The visible upper body of a palm-sized camera quadcopter. It closes the electronics in and holds the motors upright.

- Datum: floor z = 0, rotor centre x = y = 0, nose toward -y; mm.
- Lower body: meets it at z = 14, with a waist of ±11.9 and round pods of 4.7 radius at (±18, ±18).
- Circuit board: top at z = 14.4, with 7.9 rings round the pod axes and a lamp in each arm near (±15, ±12.5).
- Motors: 6 diameter cans on the pod axes, tops at z = 21.
- Propeller hubs: 2.8 diameter, reaching down to z = 22.7; blades pass at z = 26.3.
- Screws: four, 1.4 diameter, from below at (±12.35, ±12.35), tips at z = 18.65.
- Camera: 7.2 square, axis z = 14, looking out of the nose.
- Video module: 19.6 x 9, centred at y = -2.9, up to z = 18.3; cable and aerial loop above it to z = 21.4.
- Hits walls and falls 1 m onto hard floors; 18 g craft.
- 200,000 a year, glossy.

A glossy shell in this quantity points to ABS, injection moulded in a polished tool. The parting line is the seam at z = 14. The lens opening is an arch that runs down to the seam, so the tool needs no slide.

The domed skin is mostly 0.95 mm thick. Each pod does three jobs. Its lower shoulder presses on the rim of the board's ring, its bore steadies the motor can with 0.15 mm of play across the diameter, and its cap stops the can 0.2 mm above its top. The cap's 3.4 mm hole clears the turning hub, and its top at z = 25.5 stays about 0.8 mm below the blades. Round the board's rings the wall thins to about 0.6 mm, the place to watch in fall tests.

A solid ledge outside each pod takes the knocks that get past the propellers. Four bosses with 1.1 mm pilots, cored up to z = 20.3, let the screws cut their own thread. Two 0.4 mm slots over each lamp let its light out.

The model, in FreeCAD:

```python
"""Canopy."""

import math
import FreeCAD as App
import Part
from FreeCAD import Vector

WALL = 0.95
SPAN = 36  # from rotor to rotor
SEAM = 14  # the two shells meet here
ARMS = (45, 135, 225, 315)
POD_AT = SPAN / math.sqrt(2)
STATIONS = (0.2, 0.45, 0.72, 0.92)
DOME = [
    (SEAM, 11.9, 5.25, 3.6, 3.45, 3.4, 27.5),
    (16.5, 11.7, 5.1, 3.45, 3.25, 3.0, 26.8),
    (18.6, 11.25, 4.95, 3.15, 2.6, 1.85, 25),
    (20.1, 10.6, 5.05, 3.15, 2.1, 1.2, 21.8),
    (21.3, 9.8, 5.1, 3.35, 2.05, 1.05, 17.9),
    (22.4, 8.7, 4.85, 3.45, 2.15, 1.05, 14),
    (23.3, 7.3, 4.2, 3.2, 2.1, 1.05, 10.4),
    (24, 5.5, 3.3, 2.55, 1.7, 0.85, 7.1),
    (24.45, 3.3, 2.05, 1.65, 1.15, 0.6, 3.85),
    (24.65, 1.3, 0.8, 0.65, 0.45, 0.25, 1.4),
]
CEILING = 23.4  # flat for an ejector pin under the crown
POD_R, BLEND = 4.7, 1.2  # the arms flow into the bulbs
BULB_TOP, BULB_R = 19.8, 3.95
COLLAR_TOP, COLLAR_R = 23, 3.45
CAP_TOP, CAP_R, CAP_BORE_R = 25.5, 2.65, 1.68
BUMPER_R, BUMPER_W, BUMPER_H = 6.15, 7.2, 1.4
GROOVE_R, GROOVE_DEPTH = 5.15, 0.4  # between bulb and bumper
VENTS = [((14, 11.4), (15.45, 11.95)), ((14.2, 12.95), (15.6, 13.45))]
VENT_W = 0.4
MOTOR_D = 6
MOTOR_L = 12
MOTOR_Z = 9
MOTOR_TOP = MOTOR_Z + MOTOR_L
MOTOR_PLAY = 0.15
MOTOR_END_PLAY = 0.2
SCREW_AT = 12.35
SCREW_D = 1.4
SCREW_PILOT = 1.1
PILOT_TOP = 20.3  # the bosses are cored up to the canopy's wall
BAY_FRONT = -14
BOARD_T = 0.8
BOARD_TOP = SEAM + BOARD_T / 2
RING_R = 3.95
RING_SEAT_R = RING_R + 0.15
CAMERA_W = 7.2
CAMERA_BACK = -8.4
NOTCH_W = CAMERA_W + 0.2
NOTCH_ARCH = 0.6

ORIGIN = Vector(0, 0, 0)
X, Y, Z = Vector(1, 0, 0), Vector(0, 1, 0), Vector(0, 0, 1)


def contour(z, waist, *sizes):
    """One arm's share of a plan outline, from waist to waist, the arm along X."""
    *widths, reach = sizes
    root = waist / math.sqrt(2)
    flank = [(root, root), *((root + f * (reach - root), w) for f, w in zip(STATIONS, widths))]
    return [*(Vector(r, -w, z) for r, w in flank), Vector(reach, 0, z), *(Vector(r, w, z) for r, w in flank[::-1])]


def spline(points, start, end):
    """The cubic spline that meets the points at parameters 0, 1, 2... and has the given derivatives at its ends."""
    last = len(points) - 1
    poles = [points[0], points[0] + start * (1 / 3)]
    ratios = [0.0]
    for i in range(1, last):
        low = 1 / 4 if i == 1 else 1 / 6
        high = 1 / 4 if i == last - 1 else 1 / 6
        pivot = 1 - low - high - low * ratios[-1]
        ratios.append(high / pivot)
        poles.append((points[i] - poles[-1] * low) * (1 / pivot))
    poles += [points[-1] - end * (1 / 3), points[-1]]
    for i in range(last - 1, 0, -1):
        poles[i + 1] = poles[i + 1] - poles[i + 2] * ratios[i]
    curve = Part.BSplineCurve()
    curve.buildFromPolesMultsKnots(poles, [4] + [1] * (last - 1) + [4], [float(i) for i in range(last + 1)], False, 3)
    return curve.toShape()


def skin(rows, depth=0.0):
    """The X-shaped body lofted through its plan outlines, or the body that lies depth under that surface."""
    grid = [contour(*row) for row in rows]
    way = math.copysign(1, rows[-1][0] - rows[0][0])
    ends = (Vector(1, 1, 0).normalize(), Vector(-1, 1, 0).normalize())
    sections = []
    for k, points in enumerate(grid):
        before, after = grid[max(k - 1, 0)], grid[min(k + 1, len(grid) - 1)]
        along = [ends[0], *(b - a for a, b in zip(points, points[2:])), ends[1]]
        normals = [t.cross(b - a).normalize() * way for t, a, b in zip(along, before, after)]
        points = [p - n * depth for p, n in zip(points, normals)]
        if k in (0, len(grid) - 1):
            level = points[0].z if k else SEAM
            points = [Vector(p.x, p.y, level) for p in points]
        step = (points[1] - points[0]).Length
        edge = spline(points, ends[0] * step, ends[1] * step)
        sections.append(Part.Wire([edge.rotated(ORIGIN, Z, angle) for angle in ARMS]))
    return Part.makeLoft(sections, True, False, False, 8)


def turned(*profile, width=None):
    """A profile of (radius, height) or (radius, height, corner radius) revolved about Z; with width, only a strip of it toward +X."""
    # Drawn on the -X side, which keeps the seam off the strip
    points = [Vector(-p[0], 0, p[1]) for p in profile]
    corners = []
    for k, p in enumerate(points):
        if len(profile[k]) == 2:
            corners.append((p, None, p))
            continue
        radius = profile[k][2]
        a = (points[k - 1] - p).normalize()
        b = (points[(k + 1) % len(points)] - p).normalize()
        half = a.getAngle(b) / 2
        reach = radius / math.tan(half)
        middle = p + (a + b).normalize() * (radius / math.sin(half) - radius)
        corners.append((p + a * reach, middle, p + b * reach))
    edges = []
    for k, (start, middle, end) in enumerate(corners):
        edges.append(Part.makeLine(corners[k - 1][2], start))
        if middle:
            edges.append(Part.Arc(start, middle, end).toShape())
    part = Part.Face(Part.Wire(edges)).revolve(ORIGIN, Z, 360)
    if width:
        part = part.common(Part.makeBox(SPAN, width, 3 * SPAN, Vector(0, -width / 2, -1.5 * SPAN)))
    return part


def around(shape, radius):
    return [shape.translated(Vector(radius, 0, 0)).rotated(ORIGIN, Z, angle) for angle in ARMS]


def at_pods(shape):
    """The shape on the four motor axes, X pointing outward along the arm."""
    return around(shape, POD_AT)


def at_screws(shape):
    return around(shape, SCREW_AT * math.sqrt(2))


def with_bulbs(body, middle, end):
    """The body with a bulb at each arm's tip, blended in. A bulb's outline is an arc from the seam through two points of (radius, height)."""
    foot, tip = Vector(POD_R, 0, SEAM), Vector(end[0], 0, end[1])
    arc = Part.Arc(foot, Vector(middle[0], 0, middle[1]), tip).toShape()
    lines = Part.makePolygon([tip, Vector(0, 0, end[1]), Vector(0, 0, SEAM), foot])
    bulb = Part.Face(Part.Wire([arc, *lines.Edges])).revolve(ORIGIN, Z, 360)
    part = body.fuse(at_pods(bulb)).removeSplitter()
    # The creases lie out at the pods, the seams between the arms at the waist
    creases = [
        edge for edge in part.Edges
        if edge.BoundBox.ZLength > 1
        and math.hypot(edge.CenterOfMass.x, edge.CenterOfMass.y) > 15
        and isinstance(edge.Curve, Part.BSplineCurve)
    ]
    return part.makeFillet(BLEND, creases)


def collar():
    """The top of a pod: a narrow band over the bulb, the collar and the cap."""
    return turned((0, BULB_TOP - 1), (BULB_R + 0.02, BULB_TOP - 1), (BULB_R, BULB_TOP), (COLLAR_R + 0.3, BULB_TOP + 0.3), (COLLAR_R, COLLAR_TOP, 0.4),
                  (CAP_R + 0.1, COLLAR_TOP, 0.25), (CAP_R, CAP_TOP, 0.4), (0, CAP_TOP))


def bumper():
    """A solid ledge outside the pod, set off from the bulb by a shallow groove."""
    top = SEAM + BUMPER_H
    return turned((POD_R - 0.4, SEAM), (BUMPER_R, SEAM), (BUMPER_R - 0.05, top, 0.3), (GROOVE_R + 0.03, top), (GROOVE_R, top - GROOVE_DEPTH), (POD_R - 0.4, top - GROOVE_DEPTH), width=BUMPER_W)


def lens_notch():
    """The arched opening for the camera in the canopy's nose."""
    half, top = NOTCH_W / 2, SEAM + NOTCH_W / 2
    left, right = Vector(-half + 0.05, CAMERA_BACK, top), Vector(half - 0.05, CAMERA_BACK, top)
    sides = Part.makePolygon([left, Vector(-half - 0.02, CAMERA_BACK, SEAM), Vector(half + 0.02, CAMERA_BACK, SEAM), right])
    arch = Part.Arc(right, Vector(0, CAMERA_BACK, top + NOTCH_ARCH), left).toShape()
    return Part.Face(Part.Wire([*sides.Edges, arch])).extrude(Vector(0, BAY_FRONT - CAMERA_BACK, 0))


def vent(start, end):
    """A round-ended slot between two centres, cut up through the canopy."""
    a, b = Vector(*start, SEAM), Vector(*end, SEAM)
    along = (b - a).normalize() * (VENT_W / 2)
    side = Vector(-along.y, along.x, 0)
    outline = Part.Wire([
        Part.makeLine(a - side, b - side),
        Part.Arc(b - side, b + along, b + side).toShape(),
        Part.makeLine(b + side, a + side),
        Part.Arc(a + side, a - along, a - side).toShape(),
    ])
    return Part.Face(outline).extrude(Vector(0, 0, CAP_TOP - SEAM))


def make_canopy():
    seat, cap = (MOTOR_D + MOTOR_PLAY) / 2, MOTOR_TOP + MOTOR_END_PLAY
    room = skin(DOME, WALL).cut(Part.makeBox(2 * SPAN, 2 * SPAN, SPAN, Vector(-SPAN, -SPAN, CEILING)))
    # Each pod seats on a ring of the board, steadies the motor and caps it
    pod = turned((0, SEAM), (RING_SEAT_R + 0.02, SEAM), (RING_SEAT_R, BOARD_TOP), (POD_R - 1.05, BOARD_TOP), (POD_R - 1.25, 17), (seat + 0.03, BULB_TOP - 1),
                 (seat, cap - 0.35), (seat - 0.35, cap), (COLLAR_R - WALL, cap), (COLLAR_R - WALL - 0.1, COLLAR_TOP - WALL - 0.1), (CAP_BORE_R + 0.06, COLLAR_TOP - WALL),
                 (CAP_BORE_R, CAP_TOP + 0.2), (0, CAP_TOP + 0.2))
    room = room.fuse(at_pods(pod)).removeSplitter()
    boss = turned((0, BOARD_TOP), (SCREW_PILOT / 2 + WALL, BOARD_TOP), (SCREW_PILOT / 2 + WALL + 0.1, CEILING), (0, CEILING))
    room = room.cut(at_screws(boss))

    canopy = with_bulbs(skin(DOME), (POD_R - 0.22, 17), (CAP_R + 0.2, COLLAR_TOP - 1))
    canopy = canopy.fuse(at_pods(collar())).removeSplitter()
    canopy = canopy.fuse(at_pods(bumper())).removeSplitter()
    canopy = canopy.cut(room)
    pilot = turned((0, BOARD_TOP), (SCREW_D / 2 + 0.05, BOARD_TOP), (SCREW_PILOT / 2, BOARD_TOP + 0.3), (SCREW_PILOT / 2 - 0.04, PILOT_TOP), (0, PILOT_TOP))
    canopy = canopy.cut(at_screws(pilot))
    canopy = canopy.cut(lens_notch())
    # Two vents in each arm, over its lamp
    vents = [vent(start, end) for start, end in VENTS]
    vents += [v.mirror(ORIGIN, X) for v in vents]
    vents += [v.mirror(ORIGIN, Y) for v in vents]
    return canopy.cut(vents).removeSplitter()


result = make_canopy()
Part.show(result)
```
